Each bed beam of a 12 tonne shop press is an 80 mm deep channel with a 6 mm web, and under 63 kN at mid-span, between pins 245 mm to either side of its middle, it bends hard and tries to twist. This part stiffens the web's back and also guides the bed endways between the posts, whose flange edges stand 221 mm to either side of the middle. M12 tie bolts pass through at mid-depth, 199 mm to either side, with 30 mm spacers bearing on it; the backs of the two beams face each other 104 mm apart, and shafts up to 35 mm thick hang down between them. Arbor plates lie across the top, the air is damp, and the yearly need is 8,000.

An open channel is weak in twist, and a flat web's twisting stiffness grows with the cube of its thickness. So I weld a 7.94 mm S355 plate all round to the web's back, which makes it 13.9 mm thick.

The plate helps in bending too. The channel alone would see 31,500 N × 245 mm / 26,500 mm³ = 291 MPa at mid-span; with the plate's 8,500 mm³ added it is 220. Between the two plates 88 mm stays open, ample for a 35 mm shaft.

It is 80 mm high, the full depth of the channel, so the arbor plates rest on its edge as well. At 438 mm long it ends 2 mm short of the posts on each side, and those ends guide the bed. It can stop there because the channel beyond sees only 31,500 × 26 / 26,500 = 31 MPa. Laser cutting gives the outline and the two 13 mm bolt holes in one step, and powder coat follows.

Square edges would leave the weld no room. The posts are 100 mm deep in the 104 mm between the beams, so a 4 mm fillet across the plate's ends would already touch them, and a bead along the top would hold the arbor plates up. So the face against the web has a 4 mm × 45° bevel along all four edges, milled after the laser cutting. The weld fills it, which keeps the plate's 8,500 mm³ whole, and is ground flush at the top and the ends before the powder coat.

The model, in CadQuery:

```python
"""Bed doubler."""

import cadquery as cq

WIDTH = 534
POST_FLANGE = 46
BEAM_H = 80
M12_HOLE = 13
GUIDE_X = WIDTH / 2 - POST_FLANGE - 2
TIE_X = 199
DOUBLER_T = 7.94  # on the webs' backs from upright to upright; they keep the channels from twisting, and their ends guide the bed
WELD_BEVEL = 4  # round the face against the web; filled with weld, ground flush at the top and the ends
SIDES = (-1, 1)
BED_HOLES = [(s * TIE_X, 0) for s in SIDES]

doubler = (
    cq.Workplane("XY")
    .rect(2 * GUIDE_X, BEAM_H)
    .pushPoints(BED_HOLES)
    .circle(M12_HOLE / 2)
    .extrude(DOUBLER_T)
    .faces("<Z")
    .edges("%LINE")
    .chamfer(WELD_BEVEL)
)

result = doubler
```
